Crossbeams hold the two side frames of a press brake parallel. One design serves two places at the rear, high and low.
- The frames' inner faces are 3,500 mm apart. At each end a plate 360 mm square and 25 mm thick comes between beam and frame. Its four M24 cap screws stand on a 300 mm square about the beam's axis, with heads 36 mm across that must stay accessible.
- The upper beam carries half of a deck with the hydraulic power pack, about 1.4 t in all with oil. The deck lies on the beam's top and is held at 900 mm to each side of the middle, 70 mm before and behind the axis.
- The lower beam carries cable trunking, 100 × 100 mm, on its front. It is held at 900 mm to each side of the middle, at the height of the axis.
- The frames mustn't twist against each other.
- Dry hall; 40 needed a year.

A closed box resists twisting far better than an open channel of the same weight, and that is what keeps the frames parallel. Square hollow section in S235 can be bought, so the tie only needs sawing, drilling and tapping. It is 3,450 long: 3,500 less two end plates of 25.

The section is 250 × 250 × 10. A larger one would soon cover the end plates' screws, whose heads start 132 mm from the axis, 7 mm outside the tube. Strength doesn't decide. Half the power pack, 7 kN taken in the middle, gives 7 kN × 3,450 / 4 = 6 kNm, or 8.5 N/mm² on a section modulus of 707 cm³, the rounded corners allowed for.

The 10 mm wall is thick enough to be tapped, so the deck's four M10 screws and the trunking's two M6 need no nuts inside a closed tube. Every tie has both sets of holes, so either fits high or low. There is also a 10 mm vent in the underside.

CAD program (CadQuery, mm):

```python
"""Rear tie."""

import cadquery as cq


def span(size, middle=0):
    """The two ends of a size about its middle."""
    return middle - size / 2, middle + size / 2


FRAME_X, FRAME_T = 1825, 150
FRAME_IN, FRAME_OUT = span(FRAME_T, FRAME_X)
TIE = 250
TIE_WALL = 10
TIE_PLATE_T = 25
DECK_SCREWS = [(x, y) for x in span(1800) for y in span(140)]
TRUNKING_SCREWS = span(1800)


def box_section(length, width, height, wall, radius):
    """A square-ended hollow section along X."""
    outer = cq.Workplane("XY").box(length, width, height).edges("|X").fillet(radius)
    inner = (
        cq.Workplane("XY")
        .box(length, width - 2 * wall, height - 2 * wall)
        .edges("|X")
        .fillet(radius - wall)
    )
    return outer.cut(inner)


def make_rear_tie():
    beam = box_section(2 * (FRAME_IN - TIE_PLATE_T), TIE, TIE, TIE_WALL, 2 * TIE_WALL)

    vent = cq.Workplane("XY", origin=(0, 0, -TIE / 2)).circle(10 / 2).extrude(TIE_WALL)
    deck_holes = (
        cq.Workplane("XY", origin=(0, 0, TIE / 2))
        .pushPoints(DECK_SCREWS)
        .circle(10 / 2)
        .extrude(-TIE_WALL)
    )
    # front wall only
    trunking_holes = (
        cq.Workplane("XZ")
        .pushPoints([(x, 0) for x in TRUNKING_SCREWS])
        .circle(6 / 2)
        .extrude(TIE)
    )
    return beam.cut(vent).cut(deck_holes).cut(trunking_holes)


result = make_rear_tie()
```
